Cameras follow the rover by 30 mm balls, and four of these sit on top of the steering motors. Please design the piece between motor and ball.

Datum: the motor's flat upper end, 50 mm across. A round boss in its middle is 30 across and 2 high. The motor may not be drilled. The ball comes with an M4 stud, 7 long, and a foot 16 across. The motor stands upright and does not turn with the wheel.

The ball weighs 12 g, so the load is only shaking and an occasional knock by hand. The place is open to sand and dust. The ball has to stay on the motor's axis. Quantity: four, for one rover.

Since the motor can't be drilled, the cap is bonded on, and the boss does the centring. A 30.1 mm recess, 2 deep, fits over it. The rim around it is 46 across, just inside the motor's 50, and gives the adhesive a wide ring.

Above the rim the cap narrows to a 26 mm neck, which still carries the ball's 16 mm foot all round. It is 12 high, so 10 mm of M4 thread remain above the recess for a 7 mm stud.

Every surface is round about one axis, so it is turned from bar. Brass C360 cuts cleanly, takes a small thread well and needs no coating against weather. The cap weighs about 87 g, which doesn't matter on a fixed motor. A flat drill sinks the recess, and the outside is polished.

The model, in build123d:

```python
"""Marker cap."""

from math import dist
from build123d import *

def outline(corners):
    """A lathe outline from corners (diameter, z) or (diameter, z, chamfer), as points (radius, z)."""
    plain, points = [(c[0] / 2, c[1]) for c in corners], []
    for k, (corner, here) in enumerate(zip(corners, plain)):
        if len(corner) == 2:
            points.append(here)
            continue
        for other in (plain[k - 1], plain[(k + 1) % len(plain)]):
            points.append(tuple(h + (o - h) * corner[2] / dist(here, other) for h, o in zip(here, other)))
    return points


def half_section(corners):
    return Plane.XZ * Face(Wire.make_polygon(outline(corners)))


CAP_H, CAP_NECK, CAP_SEAT = 12, 26, (30, 2)
MARKER_CAP = [(CAP_SEAT[0] + 0.1, 0), (46, 0, 0.5), (46, 3), (CAP_NECK, 7), (CAP_NECK, CAP_H, 0.5), (0, CAP_H), (0, CAP_SEAT[1]), (CAP_SEAT[0] + 0.1, CAP_SEAT[1])]

with BuildPart() as cap:
    revolve(half_section(MARKER_CAP), Axis.Z)
    Hole(2)

result = cap.part
```
